- Job: turn the deck of a vehicle that carries 400 kg racks, and help hold its bearing.
- Datum: top of the lift's platform, on the turning axis; mm.
- Pinion: module 2, 42 teeth, 20 degrees, 147 from the axis, teeth from z 1 to 15.
- Bearing's outer ring: 180 across, z 12 to 25. It is gripped between this part and a hub above.
- Hub: lower face at z 14.2, sixteen M4 threads 10 deep on a 191 circle.
- Inside: a fixed sleeve, 156 across.
- Outside: four fixed posts, nearest points 109.9 from the axis.
- An inductive switch looks up from z 1 at radius 95.5, range 2. It must find one heading in each turn.
- Torque on the deck: 72 N·m lasting, 110 peak. Greased.
- Volume: 600 a year.

A 42-tooth pinion of module 2 at 147 mm needs 105 teeth on this side. The tips then lie at 107 mm radius, 2.9 mm inside the posts.

The peak puts 110/0.105 = 1,050 N on a tooth. At 12 mm of face that is about 100 MPa at the root, so toughened 42CrMo4 needs no further hardening for strength. It is turned as a ring, drilled and hobbed.

The gear stands from z 2 to 14, inside the pinion's width. A recess of 180 mm, 2 deep, centres the bearing's outer ring on a shoulder that goes in to 172. The hub's face stays 0.2 mm off, so sixteen M4 squeeze the bearing and not the gear.

Those screws are countersunk from below, since the platform is only 2 mm away. One blind hole, 9 mm across and 4 deep, takes the steel out of the switch's range once a turn.

The part in CadQuery (millimetres):

```python
"""Turn gear. The origin is on the turning axis, 136 below the brief's datum."""

from math import acos, cos, pi, radians, sin, tan
import cadquery as cq

LEAD_IN = 0.5


def polar(r, angle):
    return r * cos(radians(angle)), r * sin(radians(angle))


M4_CLEAR, M4_SUNK = 4.5, 8.96
MODULE = 2
WHEEL_TEETH = 105
PRESSURE_ANGLE = 20
BACKLASH = 0.1
GEAR_W = 12
TURN_D = 180
TURN_Z = 148
TURN_SHOULDER_D = 172
TURN_GEAR_Z, TURN_SCREW_CIRCLE, INDEX = 138, 191, (9, 4)
TURN_GEAR_TOP = TURN_GEAR_Z + GEAR_W


def gear_outline(teeth, z):
    """Involute teeth, one of them on +x."""
    pitch = MODULE * teeth / 2
    base, root, tip = pitch * cos(radians(PRESSURE_ANGLE)), pitch - 1.25 * MODULE, pitch + MODULE
    involute = lambda r: tan(acos(base / r)) - acos(base / r)
    half = lambda r: ((pi * MODULE / 2 - BACKLASH) / (2 * pitch) + involute(pitch) - involute(r)) * 180 / pi
    foot, step = root + 0.3 * MODULE, 360 / teeth
    heel = half(foot) + 0.25 * MODULE / root * 180 / pi
    outline = cq.Workplane("XY", origin=(0, 0, z)).moveTo(*polar(root, heel - step))
    for k in range(teeth):
        at = lambda r, angle: polar(r, k * step + angle)
        outline = (
            outline.lineTo(*at(root, -heel))
            .lineTo(*at(foot, -half(foot)))
            .threePointArc(at(pitch, -half(pitch)), at(tip, -half(tip)))
            .threePointArc(at(tip, 0), at(tip, half(tip)))
            .threePointArc(at(pitch, half(pitch)), at(foot, half(foot)))
            .lineTo(*at(root, heel))
        )
    return outline.close()


def tip_d(teeth):
    return MODULE * (teeth + 2)


TURN_GEAR_PROFILE = [
    (TURN_SHOULDER_D / 2, TURN_GEAR_Z),
    (tip_d(WHEEL_TEETH) / 2, TURN_GEAR_Z),
    (tip_d(WHEEL_TEETH) / 2, TURN_GEAR_TOP),
    (TURN_D / 2, TURN_GEAR_TOP),
    (TURN_D / 2, TURN_Z),
    (TURN_SHOULDER_D / 2, TURN_Z),
]


def is_step_corner(edge):
    """The inside corner at the foot of the step, which stays sharp."""
    return abs(edge.Center().z - TURN_Z) < 0.01 and abs(edge.radius() - TURN_D / 2) < 0.01


blank = (
    cq.Workplane("XZ")
    .polyline(TURN_GEAR_PROFILE)
    .close()
    .revolve(360, (0, 0, 0), (0, 1, 0))
    .edges("%CIRCLE")
    .filter(lambda e: not is_step_corner(e))
    .chamfer(LEAD_IN)
)
teeth = gear_outline(WHEEL_TEETH, TURN_GEAR_Z - 1).extrude(GEAR_W + 2)

# The screws and the home sensor's index hole go in from below
underside = cq.Workplane(cq.Plane(origin=(0, 0, TURN_GEAR_Z), xDir=(1, 0, 0), normal=(0, 0, -1)))

result = (
    blank.intersect(teeth)
    .copyWorkplane(underside)
    .polarArray(TURN_SCREW_CIRCLE / 2, 360 / 32, 360, 16)
    .cskHole(M4_CLEAR, M4_SUNK, 90)
    .copyWorkplane(underside)
    .moveTo(TURN_SCREW_CIRCLE / 2, 0)
    .hole(*INDEX)
)
```
